A robot's wire feeder works at welding voltage, and the steel bracket that it stands on is earthed. We need a layer between the two.

Take the back of the bracket's upright leg as zero. The shelf reaches out to 82 mm and is 76 mm wide; its bend ends at 12 mm, and from there it is flat. Four M6 screws come up through the shelf at 31 and 68 mm, 26 mm either side of the middle, and thread into the feeder's own insulating case. They are 25 mm long, the shelf is 6 mm thick, and the feeder's threads are 18 mm deep. The feeder's flat foot ends at 72 mm.

Overhead cables can pull the feeder outward from the leg with 200 N, 138 mm above the shelf. Metal dust settles everywhere. Build rate: 1,000 robots a year, each with one feeder.

The layer must insulate and must not yield under clamped screws. A 4 mm acetal plate does both, milled from sheet. With the 6 mm shelf it leaves 15 mm of screw in the feeder's threads.

The plate covers all of the flat shelf, 70 x 76 mm. It begins at 12 mm, where the bend ends, so it lies flat and does not rock on the radius. The corners are rounded to 3 mm.

The 200 N pull tips the feeder about the outer edge of its foot, 134 mm below the pull, with about 27 N m. The screws answer with some 710 N, which presses on the plate near that edge. Over a strip 10 mm wide, less its two screw holes, that is 710 / (76 × 10 − 68) = 1.0 MPa, little for acetal. The clamped screws press harder. Tightened to 4 N m, each draws about 4 / (0.2 × 0.006) = 3,300 N. The shelf spreads this from the 10 mm head to a ring 17 mm across, some 190 mm² round the hole. At the outer two screws the foot ends 4 mm beyond the screw's middle, which leaves some 145 mm², so the plate bears 3,300 / 145 = 23 MPa there; acetal yields at about 65 MPa. Four 6.6 mm holes clear the screws, which end in the insulating case and so do not bridge the plate.

The part in CadQuery (millimetres):

```python
"""Feeder insulator."""

import cadquery as cq

CLEAR = {3: 3.4, 4: 4.5, 5: 5.5, 6: 6.6, 8: 9, 10: 11, 16: 18}  # clearance holes: ISO 273 medium, but 18 for M16 in place of 17.5


def grid(us, vs):
    return [(u, v) for u in us for v in vs]


PLATE = 4
BRACKET_W = 76
BRACKET_L = 82
FEEDER_SCREWS = grid((31, 68), (-26, 26))

result = (
    cq.Workplane("XY")
    .center((12 + BRACKET_L) / 2, 0)
    .rect(BRACKET_L - 12, BRACKET_W)
    .extrude(PLATE)
    .edges("|Z")
    .fillet(3)
    .cut(cq.Workplane("XY").pushPoints(FEEDER_SCREWS).circle(CLEAR[6] / 2).extrude(PLATE))
)
```
